Please design the piece that steadies the base of the thumb in a soft exercise glove. An air-driven actuator on the thumb's back slides in a loop, and that loop is sewn to your piece.

Datum: the thumb's knuckle, x along the thumb, y away from the palm's middle, z out of the back of the hand.
- Ball of the thumb: x = -56 to -2, at most 35 mm wide (y = -29 to 6) and 27 mm thick (z = -14 to 12.5).
- Loop: its feet need x = -26 to -6 on the thumb's back. It pulls away from the hand with up to 15 N.
- Cuff: its edge crosses the side of the hand near x = -42. In the palm its outer half reaches forward to about x = -38 at y = -42, and your piece is hooked on there.
- Lining on the back of the hand: it comes down the thumb's side to between z = 22 and z = 12.
- Web strap: it is sewn to your piece's front edge, and runs from the palm through the thumb's web to the lining.
- The thumb must move freely ahead of its knuckle, and the palm stays bare beyond y = -50.

The piece is drawn tight on the cuff each time the glove is put on. 400 a year.

The loop's 15 N must reach the hand without the wrap creeping, yet the wrap has to follow a rounded muscle. A ribbed knit on a woven backing does both: the backing limits the stretch and the ribs let it shape. It is 1 mm thick, cut flat and sewn up on a last with the ball of the thumb on it.

It covers x = -48 to -5.5. The rear laps the cuff's edge at the side of the hand, where it is sewn. The front stops short of the knuckle, so the thumb is free, and the loop's 20 mm foot lies wholly on the cloth.

Toward the back of the hand it runs up to z = 27, laps the lining by 5 mm or more and is sewn to it. In the palm it runs to y = -42, which is 13 mm past the muscle. The pull therefore goes round the ball and not only into its side. Hook and loop on the cuff lets the wearer draw it tight.

CAD program (CadQuery, mm):

```python
"""Thumb wrap."""

import math
import cadquery as cq

HAND_BACK = 13.5
GLOVE_ROWS = [  # the inside of cuff, lining and gusset
    (-90, -35, 23, 12, 64, 2.2), (-58, -31, 23, 0, 47, 2.2), (-30, -28, 24, -9, 32, 2.3), (-10, -28, 26, -16, 20.5, (2.8, 2.4)),
    (8, -31, 29, -21, HAND_BACK, (4, 2.5)), (30, -37, 33, -21, HAND_BACK, (5, 2.6)), (55, -41, 37, -15, HAND_BACK, (6, 3)), (88, -41, 38, -9, HAND_BACK, (6, 3))]
THENAR_ROWS = [(-56, -24, -6, -4, 7, 2.5), (-44, -28, 2, -12.5, 11.5, 2.5), (-30, -29, 6, -14, 12.5, 2.5), (-16, -29, 6, -12, 10.5, 2.5), (-2, -28, 6, -9, 8, 2.5)]  # the ball of the thumb, in the wrap's frame
PAD_T = 2  # neoprene laminate of cuff and cover, spacer mesh of lining and gusset
FAR = 120  # beyond any panel
WRAP_IN_HAND = cq.Location((45.5, 45, -13), (0, 0, 1), 23.5)
WRAP_T = 1
WRAP_REAR = -48
WRAP_FRONT = -5.5
WRAP_EDGE = -42
WRAP_TOP = 27
WRAP_BOX = ((WRAP_REAR, WRAP_EDGE, -FAR), (WRAP_FRONT, FAR, WRAP_TOP))


def section(x, y0, y1, z0, z1, n, mid):
    """The outline across X at x: y0 to y1 wide at height mid, z0 to z1 high. n, (above, below): 2 an ellipse, 3 full, 6 nearly square."""
    y, half, edges = (y0 + y1) / 2, (y1 - y0) / 2, []
    for high, power in zip((z1 - mid, z0 - mid), n):
        turns = [k * math.pi / 400 for k in range(401)]
        rise = [abs(math.sin(t)) ** (2 / power) if 0 < k < 400 else 0 for k, t in enumerate(turns)]
        fine = [cq.Vector(x, y + half * math.copysign(abs(math.cos(t)) ** (2 / power), math.cos(t)), mid + high * r) for t, r in zip(turns, rise)]
        run = [0]
        for a, b in zip(fine, fine[1:]):
            run.append(run[-1] + (b - a).Length)
        points = [fine[0]]
        for k in range(1, 12):
            s = run[-1] * k / 12
            i = sum(r <= s for r in run) - 1
            points.append(fine[i] + (fine[i + 1] - fine[i]) * ((s - run[i]) / (run[i + 1] - run[i])))
        points.append(fine[-1])
        ways = [cq.Vector(0, 0, math.copysign(run[-1] / 12, way * high)) for way in (1, -1)]
        edges.append(cq.Edge.makeSpline(points, ways, parameters=list(range(13)), scale=False))
    return cq.Wire.assembleEdges(edges)


def even(rows, least):
    """Rows at even steps, on curves that pass through the given ones and never overshoot them: a loft through uneven sections bulges."""
    flat = [(*r[:5], *(r[5] if isinstance(r[5], tuple) else (r[5], r[5])), r[6]) for r in rows]
    steps = [math.hypot(b[0] - a[0], max(abs(v - u) for u, v in zip(a[1:5], b[1:5]))) for a, b in zip(flat, flat[1:])]
    rates = [[(v - u) / h for u, v in zip(a, b)] for a, b, h in zip(flat, flat[1:], steps)]
    slopes = [rates[0], *([2 * p * q / (p + q) if p * q > 0 else 0 for p, q in zip(a, b)] for a, b in zip(rates, rates[1:])), rates[-1]]
    out, count = [], min(max(round(sum(steps) / 15), least), 40)
    for i in range(count):
        s, k = i * sum(steps) / (count - 1), 0
        while k < len(steps) - 1 and s > steps[k]:
            s, k = s - steps[k], k + 1
        t, h = s / steps[k], steps[k]
        r = [(1 + 2 * t) * (1 - t) ** 2 * a + t * (1 - t) ** 2 * h * p + t * t * (3 - 2 * t) * b + t * t * (t - 1) * h * q for a, b, p, q in zip(flat[k], flat[k + 1], slopes[k], slopes[k + 1])]
        out.append((*r[:5], (r[5], r[6]), r[7]))
    return out


def laid(rows, out, least):
    """The rows grown by out, square to the surface, at even steps."""
    def slope(k, i):
        a, b = rows[max(k - 1, 0)], rows[min(k + 1, len(rows) - 1)]
        return (b[i] - a[i]) / (b[0] - a[0])

    grown = [
        (r[0], *(r[i] + out * math.hypot(1, slope(k, i)) * (-1 if i % 2 else 1) for i in range(1, 5)), r[5], (r[3] + r[4]) / 2)
        for k, r in enumerate(rows)
    ]
    return even(grown, least)


def body(rows, out=0.0, at=cq.Location(), least=20):
    """A smooth solid along X through rows (x, y0, y1, z0, z1, n), grown by out and cut square at its ends.
    at: where X, Y and Z lie. least: the fewest sections."""
    wires = [section(*r).moved(at) for r in laid(rows, out, least)]
    return cq.Workplane(obj=cq.Solid.makeLoft(wires))


def box_between(low, high):
    """A box from corner to corner, to cut a panel from a shell."""
    return cq.Workplane("XY").box(*(b - a for a, b in zip(low, high)), centered=False).translate(low)


def web_last(out=0.0):
    """The hand in its cuff and lining, grown by out; in the wrap's frame."""
    return body(GLOVE_ROWS, PAD_T + out, at=WRAP_IN_HAND.inverse)


def wrap_last(out=0.0):
    """The same with the ball of the thumb."""
    return web_last(out).union(body(THENAR_ROWS, out))


inner = 0
outer = WRAP_T

result = wrap_last(outer).intersect(box_between(*WRAP_BOX)).cut(wrap_last(inner))
```
